This part carries a robot's control gear, about 5 kg, and spreads three servo drives' heat. Seen from behind, x runs right from the centre line and z up from the floor; it passes an opening 422 wide and up to z 759, on to bars with M5 threads at x ±193, z 385 and 742. M4 screws hold each unit in vertical pairs (x, z, spacing): drives −140/−60/20, 465, 120; contactor 108, 440, 70; fuses 165, 450, 90 and 193, 460, 60; terminal bars −191, 465, 90 and 70.5, 435, 90; diodes −191, 680, 60; converter 112, 548, 100; resistor 178, 565, 100; safety controller −20, 580, 70; switch −135, 580, 70; computer −90, 690, 110; front battery 125, 590, 100; boards on 138 × 88 round 105, 675 and, on the panel's front like that battery, on 108 × 58 round −21, 580. Cables cross at 12, 690 and 58, 580. Yearly need: 200.

Heat and threads settle the material. I choose 6 mm aluminium 5052: it carries the drives' heat sideways into the whole plate, and an M4 thread in it is one and a half diameters deep, so all 38 unit and board holes are simply tapped, with no nuts to hold behind a crowded plate.

The plate is 410 × 383 mm, which leaves 6 mm each side in the opening, so the wired and tested panel goes in as one piece. Four 5.5 mm holes take the M5 screws to the bars. Two upright slots of 70 × 24 mm stand where the cables cross; upright, they fit the narrow gaps between units. It is laser-cut and stays flat, so both sides can carry gear. It needs no coating in a closed tower.

CAD program (FreeCAD, mm):

```python
"""Electronics panel. It also spreads the drives' heat. Drawn as seen from behind, with y up."""

import FreeCAD as App
import Part
from FreeCAD import Vector

SIDES = (1, -1)
CLEAR = {3: 3.4, 4: 4.5, 5: 5.5, 6: 6.6, 8: 9}  # clearance holes, ISO 273 medium
BAR_ZS = (385, 742)
PANEL_T = 6
PANEL_W = 410
PANEL_ZS = (372, 755)
PANEL_SCREWS = [(s * 193, z) for s in SIDES for z in BAR_ZS]
DRIVES_AT, DRIVE_SIZE = [(u, 465) for u in (-140, -60, 20)], (76, 130, 36)
CONTACTOR_AT, CONTACTOR_SIZE = (108, 440), (50, 80, 58)
FUSE_AT, FUSE_SIZE = (165, 450), (30, 100, 30)
SMALL_FUSE_AT, SMALL_FUSE_SIZE = (193, 460), (18, 70, 20)
MINUS_AT, PLUS_AT, BUS_SIZE = (-191, 465), (70.5, 435), (20, 100, 24)
DIODES_AT, DIODES_SIZE = (-191, 680), (22, 70, 26)
CONVERTER_AT, CONVERTER_SIZE = (112, 548), (70, 110, 32)
RESISTOR_AT, RESISTOR_SIZE = (178, 565), (30, 110, 16)
SAFETY_AT, SAFETY_SIZE = (-20, 580), (90, 80, 56)
SWITCH_AT, SWITCH_SIZE = (-135, 580), (100, 80, 26)
COMPUTER_AT, COMPUTER_SIZE = (-90, 690), (170, 120, 56)
BOARD_AT = (105, 675)
BOARD_HOLES = (138, 88)
MOTION_AT = (-21, 580)
MOTION_HOLES = (108, 58)
BACKUP_AT, BACKUP_SIZE = (125, 590), (100, 110, 36)  # the brakes' own battery, on the panel's front
CABLE_WAYS = [(12, 690), (58, 580)]
CABLE_WAY = (70, 24)


def corners(across, along, at=(0, 0)):
    """Four points on a rectangle."""
    return [(at[0] + i * across / 2, at[1] + j * along / 2) for i in SIDES for j in SIDES]


def unit_holes(at, size):
    return [(at[0], at[1] + s * (size[1] / 2 - 5)) for s in SIDES]


def panel_holes():
    units = [(at, DRIVE_SIZE) for at in DRIVES_AT] + [(CONTACTOR_AT, CONTACTOR_SIZE), (FUSE_AT, FUSE_SIZE), (CONVERTER_AT, CONVERTER_SIZE), (RESISTOR_AT, RESISTOR_SIZE),
                                                     (SAFETY_AT, SAFETY_SIZE), (SWITCH_AT, SWITCH_SIZE), (COMPUTER_AT, COMPUTER_SIZE), (SMALL_FUSE_AT, SMALL_FUSE_SIZE),
                                                     (MINUS_AT, BUS_SIZE), (PLUS_AT, BUS_SIZE), (DIODES_AT, DIODES_SIZE)]
    return [p for at, size in units for p in unit_holes(at, size)]


def hole(at, diameter):
    return Part.makeCylinder(diameter / 2, PANEL_T + 2, Vector(at[0], at[1], -1))


def upright_slot(at, length, width):
    x, y, r, h = at[0], at[1], width / 2, (length - width) / 2
    a, b = Vector(x + r, y - h, -1), Vector(x + r, y + h, -1)
    c, d = Vector(x - r, y + h, -1), Vector(x - r, y - h, -1)
    wire = Part.Wire([
        Part.LineSegment(a, b).toShape(),
        Part.Arc(b, Vector(x, y + h + r, -1), c).toShape(),
        Part.LineSegment(c, d).toShape(),
        Part.Arc(d, Vector(x, y - h - r, -1), a).toShape(),
    ])
    return Part.Face(wire).extrude(Vector(0, 0, PANEL_T + 2))


panel = Part.makeBox(PANEL_W, PANEL_ZS[1] - PANEL_ZS[0], PANEL_T, Vector(-PANEL_W / 2, PANEL_ZS[0], 0))
panel = panel.makeFillet(6, [e for e in panel.Edges if e.BoundBox.ZLength > PANEL_T / 2])

cuts = [hole(p, CLEAR[5]) for p in PANEL_SCREWS]
cuts += [hole(p, 4) for p in panel_holes() + unit_holes(BACKUP_AT, BACKUP_SIZE) + corners(*BOARD_HOLES, BOARD_AT) + corners(*MOTION_HOLES, MOTION_AT)]
cuts += [upright_slot(p, *CABLE_WAY) for p in CABLE_WAYS]
panel = panel.cut(cuts)

result = panel
Part.show(result)
```
